We build our own 28 mm stepper motor from a bought stator and rotor, 2,000 a year, and need its front end. The mounting face is the datum, rearward positive. In front, a bracket expects the standard face: 28 mm square, a 22 mm pilot in a recess 2 deep, and M2.5 threads on a 23 mm square, which its screws enter by 3.6 mm. The same four places take the long screws that hold the motor together; these enter 3.6 mm from behind.

The stator, 28 mm square with 2 mm bevels, begins at 8. It has a 23.98 mm spigot 1 mm long, and windings that stand 2.3 proud. The front bearing, 5 x 13 x 4, lies from 0 to 4 and is pushed rearward by a wave washer with a free height of 1.3. Belt pull loads it with 35 N.

Pilot, bearing and stator must share one axis, or the rotor will rub in its small air gap. So I mill the outline and threads from 6061, then turn all the round seats from both sides.

The body is 8 mm thick. From behind, a 24 mm bore 3.5 deep takes the stator's spigot and gives the windings about 1.2 mm of air. The 13 mm bearing bore goes on past the mounting face into the pilot, to 0.7 in front of it. That is the wave washer's room, and it squeezes the washer from 1.3 to 0.7 mm. A 0.8 mm lip with a 9 mm hole holds the washer in.

The pilot is 21.98 mm across and 1.5 long. The four M2.5 threads run right through, so bracket screws and motor screws share them from opposite ends, with 0.8 mm between their tips. Corners are bevelled by 2 mm to follow the stator, and the cap is painted.

CAD program (FreeCAD, mm):

```python
"""Front cap."""

import FreeCAD as App
import Part
from FreeCAD import Vector

EDGE = 0.3  # broken edges and lead-ins
SLIP = -0.02


def square(side, about=(0, 0)):
    return [(about[0] + i * side / 2, about[1] + j * side / 2) for i, j in ((1, 1), (-1, 1), (-1, -1), (1, -1))]


MOTOR_BEARING = (5, 13, 4)
MOTOR_W = 28
MOTOR_BEVEL = 2
TIE_M = 2.5
TIE_HOLES = square(23)
PILOT_D, PILOT_L, FRONT_CAP_L, WAVE_ROOM, CAP_HOLE_D = 22, 1.5, 8, 0.7, 9
COIL_ROOM_D = 24
FRONT_ROOM_L = 3.5


def half_section(points):
    """The face that a turned piece is revolved from."""
    corners = [Vector(d / 2, 0, z) for d, z in points]
    return Part.Face(Part.makePolygon(corners + corners[:1]))


def motor_outline():
    h = MOTOR_W / 2
    c = h - MOTOR_BEVEL
    corners = [
        Vector(x, y, 0)
        for x, y in ((h, c), (c, h), (-c, h), (-h, c), (-h, -c), (-c, -h), (c, -h), (h, -c))
    ]
    return Part.Face(Part.makePolygon(corners + corners[:1]))


FRONT_CAP_BORE = [
    (COIL_ROOM_D + 2 * EDGE, FRONT_CAP_L), (COIL_ROOM_D, FRONT_CAP_L - EDGE), (COIL_ROOM_D, FRONT_CAP_L - FRONT_ROOM_L),
    (MOTOR_BEARING[1] + 2 * EDGE, FRONT_CAP_L - FRONT_ROOM_L), (MOTOR_BEARING[1], FRONT_CAP_L - FRONT_ROOM_L - EDGE),
    (MOTOR_BEARING[1], -WAVE_ROOM), (CAP_HOLE_D, -WAVE_ROOM), (CAP_HOLE_D, -PILOT_L),
]

pilot = Part.makeCylinder((PILOT_D + SLIP) / 2, PILOT_L, Vector(0, 0, -PILOT_L))
pilot = pilot.makeChamfer(EDGE, [e for e in pilot.Edges if abs(e.CenterOfMass.z + PILOT_L) < 1e-4])
cap = motor_outline().extrude(Vector(0, 0, FRONT_CAP_L)).fuse(pilot).removeSplitter()

bore = half_section([(0, FRONT_CAP_L), *FRONT_CAP_BORE, (0, -PILOT_L)])
cap = cap.cut(bore.revolve(Vector(0, 0, 0), Vector(0, 0, 1), 360))
for x, y in TIE_HOLES:
    cap = cap.cut(Part.makeCylinder(TIE_M / 2, FRONT_CAP_L, Vector(x, y, 0)))

result = cap
Part.show(result)
```
